On each side of a welding robot's forearm, a 3 mm cover plate closes the belt drive. At the wrist the plate ends in a round of 92 mm diameter, with a 50 mm inspection hole in its middle. We need a cap that closes this hole and comes off when the belt is checked. Four M3 countersunk screws on an 83 mm circle, evenly spaced, pass the cap and the plate into the casting behind. Their heads must not stand proud, because the forearm works close to clamps. The cap carries no load but meets weld spatter and dust. Two per robot make 300 a year.

The cap only has to cover a hole and sink four screw heads, so it is a plain disc, laser cut from aluminium 5052 sheet and powder coated. Before coating, the four holes are countersunk at 90 degrees on a drill press. It needs no bend and no tool of its own.

Its diameter is 92 mm, flush with the round end of the cover plate. The thickness comes from the screws. Their countersink is 6.7 mm wide and 1.65 mm deep, which leaves 1.35 mm of a 3 mm sheet under the head; a 2 mm sheet would leave 0.35 mm. The holes below are 3.4 mm.

On the 83 mm circle the countersinks end 1.15 mm inside the rim. That is narrow, but enough for a cap without load. The disc is the same from every quarter turn, so it fits in any of four positions.

The model, in CadQuery:

```python
"""Wrist cap."""

import cadquery as cq

CLEARANCE = {2.5: 2.9, 3: 3.4, 3.5: 4, 4: 4.5, 5: 5.5, 6: 6.6, 8: 9, 10: 11}
CAP_D = 92
CAP_T = 3
CAP_RING_SCREW, CAP_RING_D, COUNTERSINK = 3, 83, 6.7

cap = (
    cq.Workplane("XY")
    .circle(CAP_D / 2)
    .extrude(CAP_T)
    .faces(">Z")
    .workplane(origin=(0, 0, CAP_T))
    .polarArray(CAP_RING_D / 2, 45, 360, 4)
    .cskHole(CLEARANCE[CAP_RING_SCREW], COUNTERSINK, 90)
)

result = cap
```
